A manipulator's forearm is kept level by two parallel arms, and this is the body of the upper one. Its pivots are 1,380 mm apart. At each pivot a boss 80 mm in diameter is held by two 12 mm ear plates. The ears' inner faces are 100 mm apart, they are 56 mm high, and they reach 180 mm along the arm, to be welded to its sides.

The lower arm runs parallel below. At the steepest position their centre lines are 186 mm apart, and the lower arm's top lies 40 mm above its own line. The pull along the arm reaches 21 kN; with the forearm folded back it becomes a smaller push. With the forearm turned sideways, 1.93 m out, this arm also takes about 1.7 kN m of twist. Two a year, in a machine shop.

For the pull alone a rod would do: 21 kN is only 8 MPa on the section I choose. The twist decides. A rod would leave it all to the lower arm, and the tool would sag further whenever the forearm swings sideways. A closed tube resists twist best for its weight. A round one would be stiffer still, but a box gives the ears flat sides to be welded to.

The ears fix the width at 100 mm. With 80 mm height and an 8 mm wall, 1.7 kN m gives 16 MPa of shear and turns the arm by about 0.4 degrees, some 13 mm at the tool. Between the two arms' tubes at least 106 mm stays free.

It is rectangular S355 tube, sawn square to 1,290 mm. Each end stops 45 mm from its pivot, 5 mm clear of the boss, and the ears overlap the sides by 135 mm for their welds. It needs no holes.

CAD program (CadQuery, mm):

```python
"""Upper arm."""

import cadquery as cq

ARM_L = 1380
ARM_BOX, ARM_SETBACK = (100, 80, 8), 45


def box_section(size):
    """A hollow section: across, high, wall. Its corners have an outer radius of 1.5 walls."""
    w, h, wall = size
    return (
        cq.Sketch()
        .rect(w, h)
        .vertices()
        .fillet(1.5 * wall)
        .reset()
        .face(
            cq.Sketch().rect(w - 2 * wall, h - 2 * wall).vertices().fillet(0.5 * wall),
            mode="s",
        )
    )


def make_upper_arm():
    """From one pivot; x runs along the arm to the other."""
    return (
        cq.Workplane("YZ")
        .workplane(offset=ARM_SETBACK)
        .placeSketch(box_section(ARM_BOX))
        .extrude(ARM_L - 2 * ARM_SETBACK)
    )


result = make_upper_arm()
```
